A loudspeaker in a toy robot's head has to be held by its rim against the seat behind its grille; 60,000 of these holders are needed a year. Measured from the speaker's axis, the rim is 36 mm across and 1.2 mm thick, and the basket behind it is 30.6 mm across, with magnet, terminals and two leads facing backwards. Two plastic bosses for 2.2 mm thread-forming screws (heads 4.2 mm) stand 21.6 mm to either side, their tops 0.15 mm lower than the back of the rim. The speaker weighs 9 g and must neither buzz nor shift, even after the toy is dropped 1 m in its carton; the air is dry and indoors.

The rim needs even pressure all round and the back must stay open, so the part is a ring with two ears. It is pierced and blanked from 0.6 mm galvanised strip, and pressed to a slight bow.

The ring is 35.8 mm outside and 31.2 inside. It covers the rim over 2.3 mm and clears the basket by 0.3, while magnet, terminals and leads pass through the middle.

The ears are 6 mm wide, enough for the 4.2 mm screw heads, with 2.4 mm holes at 21.6 mm from the axis. As the bosses are 0.15 mm low, tightening the screws bends the ears slightly and leaves the rim under spring pressure. That stops the buzz beside the ears. Steel keeps this preload, where a plastic ring would creep and lose it.

The screws pull outside the rim, though, so a flat ring would tilt at the ears and lift some 0.2 mm off the rim halfway between them, where the speaker could still buzz. The ring is therefore bowed about the line through its screws: these two places stand 0.5 mm toward the rim from its sides at the ears, while the ears themselves stay parallel to the seat. Ears that followed the bow would have to be pulled down further, which would lift the two places off again. The ring is fitted with the bow against the speaker. Of the 0.5 mm, 0.2 make up for the lift; the other 0.3 are pressed flat, and at some 7 N/mm the ring then presses there too, with about 2 N at each.

The blanked edges are bare of zinc, which is acceptable in dry indoor air.

CAD program (CadQuery, mm):

```python
"""Speaker clamp."""

import cadquery as cq

SMALL_CLEAR = 2.4
SPEAKER_OPEN = 31.2
CLAMP_THICK = 0.6
CLAMP_D = 35.8
CLAMP_EAR = 6
CLAMP_SCREW_X = 21.6
CLAMP_BOW = 0.5  # toward the speaker (-z), halfway between the ears, before fitting
BOW_R = ((CLAMP_D / 2) ** 2 + CLAMP_BOW ** 2) / (2 * CLAMP_BOW)

base = cq.Workplane("XY", origin=(0, 0, -2 * CLAMP_BOW))
height = 2 * (CLAMP_BOW + CLAMP_THICK)

clamp = (
    base.circle(CLAMP_D / 2)
    .extrude(height)
    .union(base.slot2D(2 * CLAMP_SCREW_X + CLAMP_EAR, CLAMP_EAR).extrude(height))
    .faces(">Z")
    .workplane(origin=(0, 0, 0))
    .circle(SPEAKER_OPEN / 2)
    .pushPoints([(-CLAMP_SCREW_X, 0), (CLAMP_SCREW_X, 0)])
    .circle(SMALL_CLEAR / 2)
    .cutThruAll()
)

# cut to a sheet that is bowed about the line through the screws, so that the ears stay level
sheet = (
    cq.Workplane("YZ", origin=(0, 0, -BOW_R))
    .circle(BOW_R + CLAMP_THICK)
    .circle(BOW_R)
    .extrude(1.5 * CLAMP_SCREW_X, both=True)
)
clamp = clamp.intersect(sheet)

result = clamp
```
